At each knee of a standing wheelchair, two plates straddle a 20 mm thick leg and carry the thigh frame on a 12 mm pin. Measured from that pin, the underside of a cross tube lies 185 mm up the thigh and reaches from 9 mm behind to 11 mm ahead; a 30 mm spacer with an M8 screw through it sits 52 mm up and 26 mm behind; and a moving seat passes 21 mm ahead, with 6 mm cover blocks still to fit under it. As the user leaves the seat, with the lift at full force, each plate takes 720 N along the thigh and 320 N across it, and the yearly need is 200.

The plate is a short cantilever from the cross tube to the knee pin, bent by the 320 N across the thigh. I cut it from 8 mm S355.

It has two slim places. At the tube it is 20 mm deep, and 320 × 185 / 533 mm³ gives 111 MPa. At its waist, 104 mm up, it is 15 mm deep, and 320 × 104 / 300 mm³ gives 111 MPa again. The load along the thigh adds up to 19 MPa, so the plate stays below 40 % of yield.

Under the blocks, the front edge lies no more than 13 mm ahead of the pin. With the 6 mm blocks on it, 2 mm remain below the passing seat. Behind, the plate widens to take the spacer, and a window lightens the middle.

The 12 mm bore is reamed in line after welding, so that all the plates share one axis. The M8 screw gets an 8.5 mm hole.

CAD program (OpenSCAD, mm):

```openscad
// Knee cheek.

$fn = 96;
eps = 0.5;

PIN_D = 12;

KNEE_BARREL = [-26, 52];
KNEE_BARREL_D = 8.5;
KNEE_T = 8;
CROSS_TUBE = [30, 20, 3];  // along the thigh, deep, wall
KNEE_TUBE = [1, 200];
KNEE_END = KNEE_TUBE[1] - CROSS_TUBE[0] / 2;
KNEE_FRONT = 13;  // the seat slides over it

// corners (u, v, radius)
KNEE_OUTLINE = [
    [-15, -15, 14], [15, -15, 14], [KNEE_FRONT, 40, 200], [KNEE_FRONT, 114, 0],
    [11, 122, 0], [11, KNEE_END, 0], [-9, KNEE_END, 0], [-9, 126, 20],
    [-2, 104, 0], [-43, 72, 10], [-45, 42, 10]
];
KNEE_WINDOW = [[2, 24, 3], [2, 80, 3], [-9, 66, 6], [-9, 42, 6]];

// The points of a closed outline through corners (u, v, radius).
// Arcs that would not fit on their sides are made smaller.
function spans(corners) =
    let (
        count = len(corners),
        points = [for (c = corners) [c[0], c[1]]],
        sides = [for (k = [0 : count - 1]) points[(k + 1) % count] - points[k]],
        ways = [for (s = sides) s / norm(s)],
        turns = [for (k = [0 : count - 1])
            let (before = ways[(k + count - 1) % count])
            atan2(cross(before, ways[k]), before * ways[k])],
        backs = [for (k = [0 : count - 1]) corners[k][2] * tan(abs(turns[k]) / 2)],
        room = [for (k = [0 : count - 1])
            min(1, 0.97 * norm(sides[k]) / max(backs[k] + backs[(k + 1) % count], 1e-9))]
    )
    [for (k = [0 : count - 1])
        let (
            last = (k + count - 1) % count,
            back = backs[k] * min(room[last], room[k])
        )
        each back > 1e-6
            ? arc(points[k] - ways[last] * back, ways[last], turns[k], back / tan(abs(turns[k]) / 2))
            : [points[k]]
    ];

// An arc of radius r that leaves start along way and turns by turn, left if positive.
function arc(start, way, turn, r) =
    let (
        steps = max(4, ceil(abs(turn) * $fn / 360)),
        inward = sign(turn) * [-way[1], way[0]]
    )
    [for (i = [0 : steps])
        let (a = abs(turn) * i / steps)
        start + r * (sin(a) * way + (1 - cos(a)) * inward)];

module outline(corners) {
    polygon(spans(corners));
}

module drill(at, d) {
    translate([at[0], at[1], -eps])
        cylinder(d = d, h = KNEE_T + 2 * eps);
}

difference() {
    linear_extrude(KNEE_T)
        difference() {
            outline(KNEE_OUTLINE);
            outline(KNEE_WINDOW);
        }
    drill([0, 0], PIN_D);
    drill(KNEE_BARREL, KNEE_BARREL_D);
}
```
